A levelling spindle, M16, passes up through this plate and lifts one corner of a camera robot with at most 5.3 kN. With the spindle as the datum, the plate sits under a steel block 115 mm wide that reaches from 20 to 76 mm behind it; below are a hexagonal lock nut, 82 mm across flats and tightened by hand against the plate, and a round foot of 125 mm diameter, beyond which nothing should stick out in front to catch shoes. It is used on studio floors, and 160 are made a year.

The spindle stands 20 mm in front of the block, so the plate bends along the block's face: 5,300 N × 20 mm = 106 N m. At 120 mm wide and 15 mm thick, it sees 106,000 / (120 × 15² / 6) = 24 MPa. The thickness is really there for the thread, which is cut straight into the plate and gets 15 mm of engagement.

The width leaves 2.5 mm beside the block for the weld. In front, the plate ends 34 mm from the spindle and its corners are cut off at 45°, so it stays inside the foot's 62.5 mm radius. The lock nut reaches at least 41 mm and so stands out by 7 mm or more, where fingers can grip it.

S235 is laser cut, tapped and tumbled, then welded to the block.

CAD program (CadQuery, mm):

```python
"""Foot plate."""

import cadquery as cq

FOOT_PLATE_T = 15
FOOT_PLATE = [(-60, 76), (-60, -10), (-36, -34), (36, -34), (60, -10), (60, 76)]
FOOT_PLATE_R = 3
FOOT_PLATE_THREAD = 16

plate = (
    cq.Workplane("XY")
    .polyline(FOOT_PLATE)
    .close()
    .extrude(FOOT_PLATE_T)
    .edges("|Z")
    .fillet(FOOT_PLATE_R)
    .faces(">Z")
    .workplane(origin=(0, 0, FOOT_PLATE_T))
    .hole(FOOT_PLATE_THREAD)
)

result = plate
```
